This shaft drives a small rail carriage through a clutch. All positions are from its middle, positive to the right.

- Bearings of 15 mm bore, 9 wide, inner faces at ±53.
- Wheels of 12 mm bore from ±62 to ±82, each with a 4 x 4 x 10 key, a 2 mm washer and an M10 lock nut 11.4 high. Their rims stand on the rails at ±85.
- A worm wheel of 17 mm bore runs loose from 4 to 28; a spacer of 15.1 mm bore fills the space to the right bearing.
- A clutch sleeve of 20 mm bore sits from -28 to 0 and slides 3.6 to the left on a 6 x 6 x 20 key. A 37 N spring, 21 inside, pushes it from -48.

Sleeve, worm wheel and spacer are threaded on from the right, inside a closed housing with 28 mm openings. Torque reaches 1.1 N m, and one wheel may carry 105 N. Make 3,000 a year.

Everything between the bearings goes on from the right, so the diameters fall in that direction: a 25 mm collar for the spring, 19.92 under the sleeve, 16.95 under the worm wheel, 15 at the bearing. The collar still passes the 28 mm opening.

The step at 4 and the spacer at 28.2 give the worm wheel 0.2 mm of end play, so it turns freely when the clutch is out. The bearing seats are ground to 15.005 mm, a light press. The wheel seats are 11.98, with M10 threads outside them.

With 105 N on one wheel, the 12 mm section beside the bearing sees 105 x 23.5 mm = 2.5 N m, about 15 MPa. C45 has ample strength, and the bores set the diameters. Turning from both ends suits a stepped shaft. The three key seats are milled from one side, in one setting.

CAD program (CadQuery, mm):

```python
"""Axle, stood on its left end: z runs to the right from its middle, and the key seats face +X."""

import cadquery as cq

BEARING_X = 53
AXLE_SEAT = 15.005
AXLE_HALF, COLLAR_X, SLOW_HUB_X, SPACER_X = 96, -48, 4, 28.2
AXLE_END = [(AXLE_SEAT, 61), (14, 61.5), (11.98, 61.5), (11.98, 80.5), (11, 81), (10, 81), (10, 95), (8, AXLE_HALF)]
AXLE = [*[(d, -z) for d, z in reversed(AXLE_END)], (AXLE_SEAT, -BEARING_X), (20, -BEARING_X), (20, -51), (25, -51), (25, COLLAR_X),
        (19.92, COLLAR_X), (19.92, SLOW_HUB_X - 0.4), (19.2, SLOW_HUB_X), (16.95, SLOW_HUB_X), (16.95, SPACER_X), (AXLE_SEAT, SPACER_X), *AXLE_END]
AXLE_RELIEFS = [(7.8, 81, 83.5), (7.8, -83.5, -81)]  # d, start, end
WHEEL_KEY, CLUTCH_KEY = (4, 10), (6, 20)  # DIN 6885 A: width, length
WHEEL_KEY_X, CLUTCH_KEY_X, WHEEL_KEY_FLOOR, CLUTCH_KEY_FLOOR = 74.5, -16, 3.5, 6.5
KEY_SEATS = [(WHEEL_KEY, -WHEEL_KEY_X, WHEEL_KEY_FLOOR), (CLUTCH_KEY, CLUTCH_KEY_X, CLUTCH_KEY_FLOOR), (WHEEL_KEY, WHEEL_KEY_X, WHEEL_KEY_FLOOR)]


def half_section(outside):
    """The half section of a solid round piece."""
    return [(0, outside[0][1]), *[(d / 2, z) for d, z in outside], (0, outside[-1][1])]


axle = cq.Workplane("XZ").polyline(half_section(AXLE)).close().revolve(360, (0, 0), (0, 1))

for d, start, end in AXLE_RELIEFS:
    ring = (
        cq.Workplane("XY", origin=(0, 0, start))
        .circle(d / 2 + 15)
        .circle(d / 2)
        .extrude(end - start)
    )
    axle = axle.cut(ring)

for (width, length), z, floor in KEY_SEATS:
    key_seat = cq.Workplane("YZ", origin=(floor, 0, z)).slot2D(length, width, 90).extrude(width)
    axle = axle.cut(key_seat)

result = axle
```
